Eight equal pieces of cream cloth, each covering 45 degrees, make up the pleated outside of a lampshade, which comes to 96,000 pieces a year. They are glued onto a clear film cone with outside radii of 72 mm at the top and 117.5 mm at the mouth, 167 mm lower, and the pleats can be seen from both sides when the lamp is lit. Tape will cover the top and bottom edges for 10 mm and has room for 2.4 mm of pleats, the upright joints between pieces must not show, and the bulb's glass stays over 60 mm away.

Pleats look straight only if the weave runs along them. Unrolled, this cone is a fan of about 95 degrees, so in a single piece the grain would lie up to 47 degrees off. An eighth of it fans by less than 12 degrees, and no pleat is more than 6 degrees off the grain.

Each panel has four pleats. They show about 14 mm at the top and 23 mm at the mouth. All the way down, each runs 12 mm past the line where its plane meets the next pleat's, but the next one starts about 8 mm past that line. So the lap is only about 4 mm between sharp creases, and 1.3 mm with the folds rounded as drawn. Every pleat laps over the next and is tucked under, and the last one covers the neighbouring panel's edge, which hides the joint.

The cloth is 0.3 mm thick and has to be polyester, as cotton or linen would neither seal nor hold a crease set by heat. A laser cuts it and seals the edge in the same pass, so the uprights need no hem. Each pleat is then folded over a hot form, which sets the crease before the panel is glued on.

The model, in FreeCAD:

```python
"""Pleated panel."""

import FreeCAD as App
import Part
from FreeCAD import Vector
from math import copysign, cos, pi, radians, sin, tan

SHADE_H = 167
TOP_R = 72
MOUTH_R = 117.5
PLEATS = 32
PLEAT_LAP = 12  # from the line where the planes of two neighbouring pleats meet to the free fold; the cloth overlaps less
PLEAT_TUCK = 20
CLOTH_T = 0.3
PANELS = 8  # the cloth is laid in panels, so that every pleat follows the grain; their seams lie under pleats


def wall(thickness, corners, z):
    """Section, at height z, of a sheet that lies to the right of a line of (x, y, radius) corners."""
    near, radii = [Vector(c[0], c[1], z) for c in corners], [c[2] for c in corners[1:-1]]
    right = [(b - a).normalize().cross(Vector(0, 0, 1)) for a, b in zip(near, near[1:])]
    far = [p + (n + m) * (thickness / (1 + n.dot(m))) for p, n, m in zip(near, right[:1] + right, right + right[-1:])]
    far_radii = [r + copysign(thickness, n.cross(m).z) for r, n, m in zip(radii, right, right[1:])]

    # out along the near side, back along the far side; the four end corners stay sharp
    outline = near + far[::-1]
    rounds = [0, *radii, 0, 0, *far_radii[::-1], 0]
    edges = []
    last = outline[0]
    for a, p, b, r in zip(outline, outline[1:], outline[2:] + outline[:1], rounds[1:]):
        if r == 0:
            edges.append(Part.LineSegment(last, p).toShape())
            last = p
            continue
        u, v = (p - a).normalize(), (b - p).normalize()
        half_turn = u.getAngle(v) / 2
        start, end = p - u * (r * tan(half_turn)), p + v * (r * tan(half_turn))
        middle = p + (v - u).normalize() * (r / cos(half_turn) - r)
        edges.append(Part.LineSegment(last, start).toShape())
        edges.append(Part.Arc(start, middle, end).toShape())
        last = end
    edges.append(Part.LineSegment(last, outline[0]).toShape())
    return Part.Wire(edges)


def turned(p, angle):
    """Point p turned about the shade's axis."""
    return Vector(p.x * cos(angle) - p.y * sin(angle), p.x * sin(angle) + p.y * cos(angle), 0)


def pleat_corners(radius):
    """Folds of one panel: each pleat lies on the liner, laps over the next and is tucked under. The last hides the next panel's edge."""
    step, tuck = 2 * pi / PLEATS, radians(PLEAT_TUCK)
    half = radius * tan(step / 2)
    hidden = Vector(radius, PLEAT_LAP * sin(tuck) / sin(tuck + step) - half, 0)
    free = Vector(radius, half + PLEAT_LAP, 0)
    folds = [turned(fold, step * k) for k in range(PLEATS // PANELS) for fold in (hidden, free)]
    return [*folds, (folds[-1] + turned(hidden, 2 * pi / PANELS)) * 0.5]


sections = [
    wall(CLOTH_T, [(c.x, c.y, CLOTH_T * (2 - k % 2)) for k, c in enumerate(pleat_corners(radius))], z)
    for radius, z in ((TOP_R, 0), (MOUTH_R, -SHADE_H))
]

result = Part.makeLoft(sections, True, True)
Part.show(result)
```
